The encoder at the back of a servo motor needs a lid that keeps out coolant spray to IP65 and comes off for service. It fits over a round register of 126 mm on the rear shield, 7 mm long, which carries an O-ring; the shield's face around that register is the datum. Four posts with M4 threads end 7 mm behind the datum, on a 102 mm circle at 45° to the vertical. The encoder, 56 mm across, reaches 24 mm behind the datum, and its plug and leads lie beside it. The shield is 142 mm square and the lid should stay within it. It carries no load beyond knocks and the hand that removes it. 3,000 are needed each year.

A round, thin-walled cap with screw wells is a simple die casting, here in A380, 133 mm across and 31 mm deep. With its rim 0.2 mm off the shield, the inside of the 3 mm end wall clears the encoder by 4.2 mm.

The rim stays off the shield because the cover seats on the four posts, so the screws clamp metal to metal and the O-ring seals on the diameter. Only the rim's face, the 126 mm bore and that seat are turned; a lead-in of 0.6 mm lets the O-ring slip in uncut.

The screws sit in deep wells with a 3 mm floor, so short M4 screws reach the posts. Coolant in a well could creep in past the screw, so a bonded seal of 4.5 x 7 x 1 mm goes under each head. Ribs tie the wells to the outer wall. The O-ring grips when the cover is pulled, so two notches in the rim, 8 mm wide and 1.5 mm high, take a screwdriver. They are only 2 mm deep and stay outside the sealing bore.

The model, in CadQuery:

```python
"""Encoder cover. Its rim lies on z = 0, 0.2 mm behind the shield's face; z points toward the shield and y up."""

import math
import cadquery as cq

FRAME = 142
M4_CLEAR = 4.5
STOCK = 0.5  # on the machined faces of the die castings
OUTER_DRAFT, INNER_DRAFT = 1.5, 2.5
CAST_R = 0.8  # root of ribs and bosses
TOOL_R = 0.5  # root of turned shoulders
REGISTER_D = 126
REGISTER_L = 7
LEAD_IN, LEAD_IN_L = 0.6, 1.2
RIB_W = 3
COVER_D, COVER_L, COVER_R, COVER_END_T, COVER_SEAM, COVER_DRAFT = 133, 31, 5, 3, 0.2, 2.5
COVER_SEAT = REGISTER_L - COVER_SEAM
COVER_CIRCLE, WELL_D, WELL_WALL, WELL_FLOOR = 102, 9, 2.4, 3
PRY_W, PRY_H, PRY_DEEP = 8, 1.5, 2  # notches for a screwdriver, at top and bottom of the rim


def tan(angle):
    return math.tan(math.radians(angle))


def polar(radius, angle):
    return radius * math.cos(math.radians(angle)), radius * math.sin(math.radians(angle))


def turned(corners):
    """A round piece from half of its section, in (r, z)."""
    return cq.Workplane("XZ").polyline(corners).close().revolve(360, (0, 0, 0), (0, 1, 0))


DIAGONALS = (45, 135, 225, 315)
COVER_PLACES = [polar(COVER_CIRCLE / 2, a) for a in DIAGONALS]


def at_cover_places(piece):
    """The piece repeated at each cover screw."""
    return cq.Workplane("XY").pushPoints(COVER_PLACES).eachpoint(lambda loc: piece.val().moved(loc))


def boss(d, top, foot):
    """A drafted boss, d across at its top."""
    return turned([(0, top), (d / 2, top), (d / 2 + abs(top - foot) * tan(OUTER_DRAFT), foot), (0, foot)])


def ribs(inner, outer, top, foot, angles):
    """Drafted radial ribs between two radii."""
    return (
        cq.Workplane("XY", origin=(0, 0, foot))
        .polarArray((inner + outer) / 2, angles[0], 360, len(angles))
        .rect(outer - inner, RIB_W + abs(top - foot) * tan(OUTER_DRAFT))
        .extrude(top - foot, taper=OUTER_DRAFT)
    )


def pry_notches():
    """They lie outside the O-ring's bore."""
    profile = (
        cq.Sketch()
        .push([(0, COVER_D / 2), (0, -COVER_D / 2)])
        .rect(PRY_W, 2 * PRY_DEEP)
        .reset()
        .vertices()
        .fillet(CAST_R)
    )
    return (
        cq.Workplane("XY", origin=(0, 0, -PRY_H))
        .placeSketch(profile)
        .extrude(PRY_H + STOCK, taper=-2 * COVER_DRAFT)
    )


def cover_casting():
    """The cover as it leaves the die, which parts at the rim."""
    outer, inner, roof = COVER_D / 2, REGISTER_D / 2 - 0.3, COVER_END_T - COVER_L
    well_floor = -COVER_SEAT - WELL_FLOOR
    rib_top = -COVER_SEAT - 2

    def at_rib_root(edge):
        """Where a rib meets the roof or the wall."""
        kind, z = edge.geomType(), edge.Center().z
        if kind == "LINE":
            return abs(z - roof) < 0.01
        if kind == "CIRCLE":
            return abs(z - rib_top) < 0.01
        return True

    def at_boss_root(edge):
        """Where a boss meets the roof or its rib."""
        c = edge.Center()
        near = min(math.hypot(c.x - x, c.y - y) for x, y in COVER_PLACES) < WELL_D / 2 + WELL_WALL + CAST_R
        return near and c.z < -COVER_SEAT and edge.geomType() != "LINE"

    room = (
        turned([(0, STOCK), (inner, STOCK), (inner + roof * tan(COVER_DRAFT), roof), (0, roof)])
        .faces("<Z")
        .edges()
        .fillet(COVER_R - COVER_END_T)
    )
    room = room.cut(ribs(COVER_CIRCLE / 2, outer, rib_top, roof - 1, DIAGONALS))
    room = room.edges().filter(at_rib_root).fillet(CAST_R)
    room = room.cut(at_cover_places(boss(WELL_D + 2 * WELL_WALL, STOCK - COVER_SEAT, roof - 1)))
    room = room.edges().filter(at_boss_root).fillet(CAST_R)

    mouth = WELL_D / 2 + (COVER_L + well_floor) * tan(INNER_DRAFT)
    well = (
        turned([(0, well_floor), (WELL_D / 2, well_floor), (mouth, -COVER_L), (0, -COVER_L)])
        .faces(">Z")
        .edges()
        .fillet(TOOL_R)
    )
    return (
        turned([(0, STOCK), (outer, STOCK), (outer - COVER_L * tan(COVER_DRAFT), -COVER_L), (0, -COVER_L)])
        .faces("<Z")
        .edges()
        .fillet(COVER_R)
        .cut(room)
        .cut(pry_notches())
        .cut(at_cover_places(well))
    )


r = REGISTER_D / 2
register = (
    turned([(0, 1), (FRAME, 1), (FRAME, 0), (r + LEAD_IN, 0), (r, -LEAD_IN_L), (r, -COVER_SEAT), (0, -COVER_SEAT)])
    .faces("<Z")
    .edges()
    .fillet(TOOL_R)
)
screw_holes = (
    cq.Workplane("XY", origin=(0, 0, -COVER_SEAT))
    .pushPoints(COVER_PLACES)
    .circle(M4_CLEAR / 2)
    .extrude(-(WELL_FLOOR + 1))
)
cover = cover_casting().cut(register).cut(screw_holes).mirror("XZ")

result = cover
```
